- Job: back and sides of a control cabinet, and the frame that its door shuts against at the left and right.
- Datum: middle of the underside; the door faces −y.
- Floor and roof are 1.5 mm sheets with inner faces at z = 1.5 and 480.5. They reach x = ±200 and y = 105.
- The door's seal lands on the plane y = −90, 13 to 23 mm in from each side. Lock cams pull behind that frame at −x: their 12 mm barrels stand 41 mm in from the side, their tips 24 mm. Turned open, the cams are 16 mm wide across the frame and begin at 33 mm.
- A 6 kg panel hangs on four standoffs in the back: x = ±128, z = 44 and 438, 7.1 mm holes.
- Filters at +x: 116 × 116 mm at y 28, z 388; 96 × 156 mm at y 38, z 140. At −x: 116 × 116 mm at y 28, z 392.
- Also at +x, y = −62: M20 sockets at z 290 and 248; air regulator on M5 screws at z 150 and 185, its line at 167.5.
- 300 a year.

Three separate walls would need two long corner welds, which pull thin sheet out of flat. I fold one 1.5 mm DC01 sheet instead: lip, side, back, side, lip, with four bends of 1.5 mm inner radius. All openings are cut by laser while it is flat, so their places don't depend on welding.

The lips take the door. Each is 32 mm wide. The seal needs everything out to 23 mm, and the lock's cam, whose tip stands at 24 mm, then overlaps the lip by 8 mm. But as drawn it is too wide: the cam, turned open, begins at 33 mm and must pass the lip's edge as the door swings. Its back corner, 360 mm from the hinge pin and 19 mm behind it, swings 0.4 mm closer on the way, which leaves 0.6 mm. Bends and hinge welds stray by more than that, so some doors would catch. `LIP.side` must come down to 30 mm, and the lips of floor and roof grow by 2 mm at each end to match. The cam then passes with 2.6 mm to spare and still overlaps by 6 mm, and the seal keeps its 23 mm. The lips also stiffen the free front edges.

The sheet is 479 mm high and ends at the inner faces of floor and roof, so those two lie on its edges and are welded there. The cut edges, except at small holes, are broken by 0.3 mm for the paint and for the hands that wire the cabinet.

The part in FreeCAD (millimetres):

```python
"""Tall walls."""

import FreeCAD as App
import Part
from FreeCAD import Vector

EDGE_BREAK = 0.3  # on the cut edges of pieces that are too long to tumble
CLEAR = {2.5: 2.9, 3: 3.4, 4: 4.5, 5: 5.5, 6: 6.6, 8: 9, 10: 11, 12: 13.5}
SHEET = 1.5
DOOR_DEPTH, DOOR_GAP = 10, 5
LIP_SIDE = 32
W, H, D = 400, 482, 210
GRILLES = ((-1, 392, 130, 130), (1, 388, 130, 130), (1, 140, 110, 170))  # side, z, width, height
INLETS = (290, 248)
GRILLE_RIM = 7
MOUNTING_W, MOUNTING_MARGIN = 280, 32
REGULATOR_Y, REGULATOR_Z = -62, 165
REGULATOR_SCREWS = (150, 185)
X, Y, Z = Vector(1, 0, 0), Vector(0, 1, 0), Vector(0, 0, 1)


def rounded_box(length, width, height, corner, axis, radius):
    """A box with its edges along the axis rounded."""
    box = Part.makeBox(length, width, height, corner)
    edges = [e for e in box.Edges if abs(e.tangentAt(e.FirstParameter).dot(axis)) > 0.99]
    return box.makeFillet(radius, edges)


def drill(part, places, diameter, way):
    """Holes through the sheet, from places on its surface."""
    holes = [Part.makeCylinder(diameter / 2, 3 * SHEET, place - way * SHEET, way) for place in places]
    return part.cut(holes)


def cut_edges(part):
    """The edges along the cuts of the sheet, without those across the sheet and the limits of the bends."""
    found = []
    for edge in part.Edges:
        across_sheet = edge.Length < SHEET + 0.01
        full_height = edge.Length > height - 0.01
        at_opening = abs(abs(edge.CenterOfMass.x) - opening_x) < 0.01
        if not across_sheet and (at_opening or not full_height):
            found.append(edge)
    return found


# The outer face of the frame that the door shuts against
lip_y = DOOR_DEPTH + DOOR_GAP - D / 2
opening_x = W / 2 - LIP_SIDE
height = H - 2 * SHEET
depth = D / 2 - lip_y

# Back and sides, folded from one sheet, with a lip at each side of the opening;
# the inner radius is one thickness
walls = rounded_box(W, depth, height, Vector(-W / 2, lip_y, SHEET), Z, 2 * SHEET)
inside = rounded_box(W - 2 * SHEET, depth - 2 * SHEET, height + 2 * SHEET,
                     Vector(-W / 2 + SHEET, lip_y + SHEET, 0), Z, SHEET)
opening = Part.makeBox(2 * opening_x, 4 * SHEET, height + 2 * SHEET,
                       Vector(-opening_x, lip_y - 2 * SHEET, 0))
walls = walls.cut(inside).cut(opening)

for side, z, grille_w, grille_h in GRILLES:
    y = D / 2 - grille_w / 2 - 12
    w, h = grille_w - 2 * GRILLE_RIM, grille_h - 2 * GRILLE_RIM
    corner = Vector(side * W / 2 - 5, y - w / 2, z - h / 2)
    walls = walls.cut(rounded_box(10, w, h, corner, X, 2))

walls = walls.makeChamfer(EDGE_BREAK, cut_edges(walls))

# These holes lie under a standoff, socket, screw or the air regulator, and keep their edge
screw_x, margin = MOUNTING_W / 2 - 12, MOUNTING_MARGIN + 12
mounting_screws = [Vector(sx * screw_x, D / 2 - SHEET, z) for sx in (-1, 1) for z in (margin, H - margin)]
walls = drill(walls, mounting_screws, 7.1, Y)  # for clinch standoffs
walls = drill(walls, [Vector(W / 2, REGULATOR_Y, z) for z in INLETS], 20.5, -X)
walls = drill(walls, [Vector(W / 2, REGULATOR_Y, z) for z in REGULATOR_SCREWS], CLEAR[5], -X)
walls = drill(walls, [Vector(W / 2, REGULATOR_Y, REGULATOR_Z + 2.5)], 12, -X)  # for the air line

result = walls
Part.show(result)
```
